At each end of a magnet rotor, something has to stop the magnets from creeping out and give metal that can be removed for balancing. The rotor weighs 1.6 kg, runs at 5000 rpm and must reach G2.5.

The part sits on a 24.04 mm shaft seat against the rotor's end face. The magnets there lie between 43.1 and 50 mm diameter. On one end face stand two round pips, 4 mm across and 1 mm high, opposite each other at 17 mm radius. The stator's bore is 51.6 mm, and behind the rotor there are 3.1 mm to the next piece. In front of the rotor the ring butts against the shaft's 27 mm collar, which has a 0.5 mm fillet at its root. It must hold without screws and must not short the magnets' flux; 20,000 are needed a year.

Brass does not carry the magnets' flux across their ends, and it drills cleanly. A flat ring in this number is pierced and blanked, then reamed in a jig.

The outside is 49.6 mm, which covers nearly the whole 3.45 mm of magnet thickness and leaves 1 mm to the stator's bore. The 23.98 mm bore shrinks on with 0.06 mm of interference, and a countersink on one side leads it onto the seat. On the front ring that side faces the collar and clears its fillet.

At 2.28 mm thick it fits the 3.1 mm space and allows useful spot-drilling: a flat-bottomed 4 mm spot 1.5 mm deep at 21 mm radius takes out 0.16 g, or 3.4 g mm. An ordinary drill with its point at that depth takes out less than half as much. G2.5 allows this rotor about 7.6 g mm in all. Two 4.4 mm holes clear the pips, so the same ring fits both ends.

The model, in CadQuery:

```python
"""Balance ring. It stops the magnets at each end, and is spot-drilled to balance the rotor. Its two holes clear the pips on the rotor's end face."""

import cadquery as cq

LEAD_IN = 0.5
SLEEVE_BORE = 24
PIP_R = 17
BALANCE_D, BALANCE_BORE, BALANCE_THICK, BALANCE_HOLE = 49.6, 23.98, 2.28, 4.4

plate = (
    cq.Workplane("XY")
    .circle(BALANCE_D / 2)
    .extrude(BALANCE_THICK)
    .faces("<Z")
    .workplane(origin=(0, 0, 0))
    .cskHole(BALANCE_BORE, SLEEVE_BORE + 2 * LEAD_IN, 90)
    .faces(">Z")
    .workplane(origin=(0, 0, 0))
    .polarArray(PIP_R, 0, 360, 2)
    .hole(BALANCE_HOLE)
)

result = plate
```
